- Narrows the gap between a moving table's edge and the body below it, so that chips stay out.
- Datum: the body's top face, anodised aluminium. The table's underside is 2.5 above it here, over a width of 8.2.
- A dovetail groove runs along the table, 4 in from the edge: 2.4 wide at the mouth, 3.6 at the top, 2.5 deep.
- The groove is 140 long, and caps close both ends.
- The table runs at up to 3 m/s. Drag must be negligible, and no height may need setting.
- Dust, chips, oil mist.
- 400 a year.

Because drag must be negligible, this is a gap seal and not a pressed lip. The strip is 7.6 mm wide and 1.9 high. Held up against the table, it leaves 0.6 mm over the body.

Its foot is a dovetail 0.2 mm smaller on each side than the groove, so it slides in by hand along the full length. The play also lets the strip sink until it just brushes the body under its own weight, so there is no height to set. HDPE slides easily on anodised aluminium and doesn't mind oil.

The section is the same all along, so it is extruded and cut to 139 mm. That leaves 1 mm between the caps, which keep it in place without glue or screws.

The part in build123d (millimetres):

```python
"""Side seal, held up against the table: z = 0 is the table's underside, 2.5 above the body's top face."""

from build123d import *

BODY_H = 60
TABLE_L = 140
SEAL_L = TABLE_L - 1
SEAL_TOP = 62.5
SEAL_GAP = 0.6
SEAL_W, SEAL_PLAY, SEAL_FOOT = 7.6, 0.2, (2.4, 3.6, 2.5)  # a gap seal, loose in a dovetail of this neck, top and height


def rounded(*corners):
    """A polygon of (x, y) or (x, y, radius) corners."""
    with BuildSketch() as shape:
        with BuildLine():
            FilletPolyline([c[:2] for c in corners], radius=[c[2] if len(c) > 2 else 0 for c in corners], close=True)
        make_face()
    return shape.sketch


def symmetric(*half):
    """The polygon whose right half has these corners, from the bottom up."""
    return rounded(*half, *((-c[0], *c[1:]) for c in reversed(half)))


def seal_foot(play):
    """The dovetail that holds a side seal, above y = 0."""
    neck, top, high = SEAL_FOOT
    return symmetric((neck / 2 - play, -0.5), (neck / 2 - play, 0), (top / 2 - play, high - play, 0.4))


def side_seal_section():
    with BuildSketch() as section:
        add(seal_foot(SEAL_PLAY))
        RectangleRounded(SEAL_W, SEAL_TOP - BODY_H - SEAL_GAP, 0.5, align=(Align.CENTER, Align.MAX))
    return section.sketch


with BuildPart() as seal:
    with BuildSketch(Plane.XZ):
        add(side_seal_section())
    extrude(amount=SEAL_L / 2, both=True)

result = seal.part
```
